- Holds a glass laser tube down on its stand without pressing hard on the glass.
- Datum: the tube's axis.
- Tube: 80 mm outside, 4.6 kg, shared by two stands.
- Around it lies a foam band 15 mm wide and 6 mm thick, which should be pressed to 4 mm.
- Stand: 15 mm thick and 132 mm wide, its top level with the axis. It has M5 threads, 12 mm deep, 57 mm to each side.
- Lid: underside 73 mm above the axis.
- Load: about 70 N upward per stand in transport, and quick reversals along the machine.
- A technician takes it off with a hex key, from above.
- Make 300 a year.

Glass mustn't feel the screws. The strap is therefore a stiff half ring that seats on the stand, and the 88 mm bore alone decides how far the foam is pressed: (88 - 80)/2 = 4 mm. However hard the screws are tightened, the tube gets no more.

I mill it from 15 mm 6061 plate, as wide as the foam and the stand. The outside is flats rather than an arc and leaves 8 mm over the crown, so it ends 52 mm above the axis, well under the lid.

The lugs are 11 mm thick, with 5.5 mm holes 57 mm out. An M5 x 20 screw then has 9 mm in the stand. The fillet at each lug's root is 3.5 mm, small enough to leave the 8.5 mm screw head on flat metal.

The part in FreeCAD (millimetres):

```python
"""Tube strap. The tube's axis runs along x at y = 0, z = 1130, its height above the floor."""

import FreeCAD as App
import Part
from FreeCAD import Vector

CLEAR = {3: 3.4, 4: 4.5, 5: 5.5, 6: 6.6, 8: 9}
RAY_Z = 1130
TUBE_D = 80
STAND_T = 15
STAND_HALF = 66
STAND_SCREW = 57
LINER_T = 4


def both_ways(line):
    return [*line, *[(-y, z) for y, z in line[::-1]]]


STRAP_LUG = 11

low, lug, back = RAY_Z, RAY_Z + STRAP_LUG, TUBE_D / 2 + LINER_T + 8
bore = TUBE_D / 2 + LINER_T
x = -STAND_T / 2

# The outline in (y, z), closed by the arc of the bore
corners = both_ways([
    (bore, low),
    (STAND_HALF, low),
    (STAND_HALF, lug),
    (STAND_SCREW - 8, lug),
    (STAND_SCREW - 8, RAY_Z + 24),
    (22, RAY_Z + back),
])
outline = Part.makePolygon([Vector(x, y, z) for y, z in corners])
arc = Part.Arc(Vector(x, -bore, low), Vector(x, 0, RAY_Z + bore), Vector(x, bore, low)).toShape()
strap = Part.Face(Part.Wire(outline.Edges + [arc])).extrude(Vector(STAND_T, 0, 0))

# Inner corners between the lugs and the arch
inner = [
    e for e in strap.Edges
    if abs(abs(e.CenterOfMass.y) - (STAND_SCREW - 8)) < 1e-3 and abs(e.CenterOfMass.z - lug) < 1e-3
]
strap = strap.makeFillet(3.5, inner)

# Screw holes
for y in (-STAND_SCREW, STAND_SCREW):
    strap = strap.cut(Part.makeCylinder(CLEAR[5] / 2, STRAP_LUG + 2, Vector(0, y, low - 1)))

result = strap
Part.show(result)
```
